An inflatable silicone finger hangs through this part, which clamps the finger's flange against a plastic cap. Heights count from its underside, and x points outward from the finger's axis.

The finger's neck is a D, 35.2 mm along x by 35.7 mm across, with its flat side at x = -17.9. The flange stands 2.9 mm out all round, is 4 mm thick and starts 3 mm up. The cap stops on this part at a height of 8 mm, and its pilot comes down to 6.2 mm, squeezing the flange. Three M3 screws at (23.5, 0) and (-21, ±21) reach 3.5 mm into it and pull with 420 N each. A 2 mm O-ring lies on the upper face, near the edge of the cap's 57.5 x 58 mm outline.

The finger adds 0.7 N m of bending. The tool is washed down daily in food rooms, and 300 pieces a year are needed.

Only three screws hold the squeezed flange, so the ring has to bridge from one to the next without bowing. Stainless 304 does that in 8 mm of height and takes the M3 threads directly. It is milled from both sides.

The window is a D, 0.15 mm larger than the neck all round. Above it a recess, 3 mm wider, leaves a ledge 3 mm thick that carries the flange. The recess is 5 mm deep, so the 4 mm flange lies wholly inside and the cap's pilot is guided before it presses.

The threads are 5.5 mm deep, for screws that enter 3.5 mm. Drilling stops at 6.3 mm, which leaves the underside closed to wash water. The finger flexes against the window's lower edge, so that edge is rounded to 1 mm; the upper edges have 0.5 mm chamfers. The outline follows the cap's, 11 mm outside the window, and gives the O-ring a flat seat. The outer bottom edge is rounded to 2 mm.

The model, in build123d:

```python
"""Clamp ring. Its underside, from which the brief counts heights, lies at z = -22.5."""

import math
from build123d import *

M3 = 3
NOSE_X, NOSE_R = 4, 13.5
HEEL, HEEL_R, FLANK_R = 13.5, 4.5, 84
RIM = 11  # cap and ring stand this far round the window
PAD_H, CAP_T, SEAL_GAP, RING_T = 6, 7, 1.5, 8
RING_EDGE = 2
LIP_T, LIP_R = 3, 1  # the ledge that carries the finger's flange
RECESS_W = 3
LEAD_IN = 0.5
CAP_SCREWS = [(23.5, 0), (-21, 21), (-21, -21)]
RING_THREAD = 5.5
RING_DRILLED = 6.3
M3_CORE = 2.5
CAP_Z = -PAD_H - CAP_T
RING_Z = CAP_Z - SEAL_GAP
FOOT_Z = RING_Z - RING_T
SEAT_Z = FOOT_Z + LIP_T


def d_path(grow):
    """The window's outline, grown all round: (x, y, radius of the arc that ends there), anticlockwise from the nose."""
    nose, heel = Vector(NOSE_X, 0), Vector(-HEEL, HEEL)
    a, b, span = FLANK_R - NOSE_R, FLANK_R - HEEL_R, (heel - nose).length
    centre = nose + (heel - nose).normalized().rotate(Axis.Z, math.degrees(math.acos((a * a + span * span - b * b) / (2 * a * span)))) * a
    p, q = (centre + (c - centre).normalized() * (FLANK_R + grow) for c in (nose, heel))
    back, nose_r, flank_r, heel_r = -HEEL - HEEL_R - grow, NOSE_R + grow, FLANK_R + grow, HEEL_R + grow
    return [(p.X, p.Y, nose_r), (q.X, q.Y, flank_r), (back, HEEL, heel_r), (back, -HEEL, 0),
            (q.X, -q.Y, heel_r), (p.X, -p.Y, flank_r)]


def outline(path, z):
    with BuildSketch(Plane.XY.offset(z)) as shape:
        with BuildLine():
            for start, end in zip(path[-1:] + path, path):
                RadiusArc(start[:2], end[:2], -end[2]) if end[2] else Line(start[:2], end[:2])
        make_face()
    return shape.sketch


def d_shape(grow, z=0):
    return outline(d_path(grow), z)


def edges_at(shape, z):
    return shape.edges().filter_by(lambda e: abs(e.bounding_box().min.Z - z) < 1e-3 and e.bounding_box().size.Z < 1e-3)


def finger_socket(top):
    """What the ring leaves free for the finger: recess and window, with no sharp edge on the silicone."""
    with BuildPart() as wall:
        extrude(d_shape(RIM, FOOT_Z), top - FOOT_Z, dir=(0, 0, 1))
        extrude(d_shape(0, FOOT_Z), LIP_T, dir=(0, 0, 1), mode=Mode.SUBTRACT)
        extrude(d_shape(RECESS_W, SEAT_Z), top - SEAT_Z, dir=(0, 0, 1), mode=Mode.SUBTRACT)
        floor, seat, rim = wall.faces().filter_by(Plane.XY).sort_by(Axis.Z)
        chamfer(seat.inner_wires()[0].edges() + rim.inner_wires()[0].edges(), LEAD_IN)
        fillet(wall.faces().sort_by(Axis.Z)[0].inner_wires()[0].edges(), LIP_R)
    with BuildPart() as socket:
        extrude(d_shape(RECESS_W + 1, FOOT_Z), top - FOOT_Z, dir=(0, 0, 1))
        add(wall.part, mode=Mode.SUBTRACT)
    return socket.part


with BuildPart() as ring:
    extrude(d_shape(RIM, FOOT_Z), RING_T, dir=(0, 0, 1))
    fillet(edges_at(ring, FOOT_Z), RING_EDGE)
    add(finger_socket(RING_Z), mode=Mode.SUBTRACT)
    with Locations(*[(x, y, RING_Z) for x, y in CAP_SCREWS]):
        Hole(M3 / 2, RING_THREAD)
        Hole(M3_CORE / 2, RING_DRILLED)

result = ring.part
```
